In a robot joint that turns endlessly, a thin fixed tube comes up through the middle of a circuit board with leads inside. Something must hold the tube and the leads still. Eight a year.

Datum: the board's face; z away from the board.
- Board: three holes for M2 screws on a 15.5 mm radius, at 30, 150 and 270°.
- A code disc of 26 mm diameter turns above the board, up to z = 3.5.
- Tube: 6 mm outside, 5 mm bore, ending at z = 6.7. It is bedded in adhesive and must not turn with the slip ring's drag.
- The leads leave the tube and run flat, 7.5 mm wide, to pads at 18.5 mm radius, at 6°. A 2.5 × 1 mm cable tie must take any pull on them.
- Everything, with screw heads and tie, must stay below z = 12.
- It must not conduct.

The disc turns where a simple clamp would sit, so the holder has to step over it. A plate from z = 5 to 8 stands on three legs at the board's screws and clears the disc by 1.5 mm. The legs are 4 mm thick, which leaves 0.5 mm beside the disc's edge. A 2.4 mm hole through each lets one M2 screw hold bridge and board together.

The tube enters a 6.2 mm socket from below, with 0.1 mm all round for adhesive. Above it the hole narrows to 4.8 mm and stops the tube. The upper edge of that hole is rounded by 0.9 mm, so the leads bend over it without being cut.

Two slots and a shallow groove underneath take the cable tie. The groove hides the tie from the disc and leaves 2 mm of plate above it.

Resin printing makes these small slots and sockets cleanly without a mould, and the material insulates.

The part in FreeCAD (millimetres):

```python
"""Lead bridge. Stands on the board's screws over the code disc. It carries the standing tube, and the leads are tied to its back; z = 0 is the board's face."""

import math
import FreeCAD as App
import Part
from FreeCAD import Vector

CLEARANCE = {2: 2.4, 2.5: 2.9, 3: 3.4, 4: 4.5, 5: 5.5, 6: 6.6, 8: 9.0}
STANDING_TUBE, STANDING_TUBE_END = (6, 5), 7  # this and the bridge's heights are from the board's face
BRIDGE_R, BRIDGE_Z, BRIDGE_LEG_D = 14, (5, 8), 4
FLAT_LEADS_W = 7.5
TIE = (2.5, 1)
TIE_R = 9
JOINT_BOARD_SCREW_R = 15.5
LEAD_PADS_AT = (18.5, 6)
Z_AXIS = Vector(0, 0, 1)


def polar(radius, angle):
    return radius * math.cos(math.radians(angle)), radius * math.sin(math.radians(angle))


def ring_of(radius, count, start=0):
    return [polar(radius, start + 360 * k / count) for k in range(count)]


JOINT_BOARD_SCREWS = ring_of(JOINT_BOARD_SCREW_R, 3, 90)
TIE_SEAT = App.Placement(Vector(), App.Rotation(Z_AXIS, LEAD_PADS_AT[1])) * App.Placement(
    Vector(TIE_R, 0, BRIDGE_Z[0] + TIE[1]), App.Rotation()
)

(low, high), (tie_w, tie_t) = BRIDGE_Z, TIE
legs = [(x, -y) for x, y in JOINT_BOARD_SCREWS]

# Outline: a disc with three round-ended arms
arm_r = (BRIDGE_LEG_D + 1) / 2
root = math.sqrt(BRIDGE_R**2 - arm_r**2)  # where an arm's side leaves the disc


def on_arm(angle, x, y):
    return App.Rotation(Z_AXIS, angle).multVec(Vector(x, y, low))


outline = []
for angle in (-90, 30, 150):
    a = on_arm(angle, root, -arm_r)
    b = on_arm(angle, JOINT_BOARD_SCREW_R, -arm_r)
    tip = on_arm(angle, JOINT_BOARD_SCREW_R + arm_r, 0)
    c = on_arm(angle, JOINT_BOARD_SCREW_R, arm_r)
    d = on_arm(angle, root, arm_r)
    rim = on_arm(angle + 60, BRIDGE_R, 0)
    following = on_arm(angle + 120, root, -arm_r)
    outline += [
        Part.LineSegment(a, b).toShape(),
        Part.Arc(b, tip, c).toShape(),
        Part.LineSegment(c, d).toShape(),
        Part.Arc(d, rim, following).toShape(),
    ]

bridge = Part.Face(Part.Wire(outline)).extrude(Vector(0, 0, high - low))
bridge = bridge.cut(Part.makeCylinder(STANDING_TUBE[1] / 2 - 0.1, high, Vector(0, 0, low - 1)))
tube_edge = [e for e in bridge.Edges if e.CenterOfMass.distanceToPoint(Vector(0, 0, high)) < 0.01]
bridge = bridge.makeFillet(0.9, tube_edge)

bridge = bridge.fuse([Part.makeCylinder(BRIDGE_LEG_D / 2, low, Vector(x, y, 0)) for x, y in legs])
bridge = bridge.removeSplitter()

holes = [Part.makeCylinder(CLEARANCE[2] / 2, high + 0.6, Vector(x, y, -0.3)) for x, y in legs]
holes.append(
    Part.makeCylinder((STANDING_TUBE[0] + 0.2) / 2, STANDING_TUBE_END - low + 0.3, Vector(0, 0, low - 0.3))
)
bridge = bridge.cut(holes)

# Channel for the tie, with a slit at each end
slot_w, slit = tie_w + 0.5, tie_t + 0.5
tie_cuts = [Part.makeBox(slot_w, FLAT_LEADS_W, 2 * tie_t, Vector(-slot_w / 2, -FLAT_LEADS_W / 2, -2 * tie_t))]
for side in (-1, 1):
    y = side * (FLAT_LEADS_W + tie_t + 0.5) / 2
    tie_cuts.append(Part.makeBox(slot_w, slit, high, Vector(-slot_w / 2, y - slit / 2, -high / 2)))
for tie_cut in tie_cuts:
    bridge = bridge.cut(tie_cut.transformed(TIE_SEAT.toMatrix()))

result = bridge.removeSplitter()
Part.show(result)
```
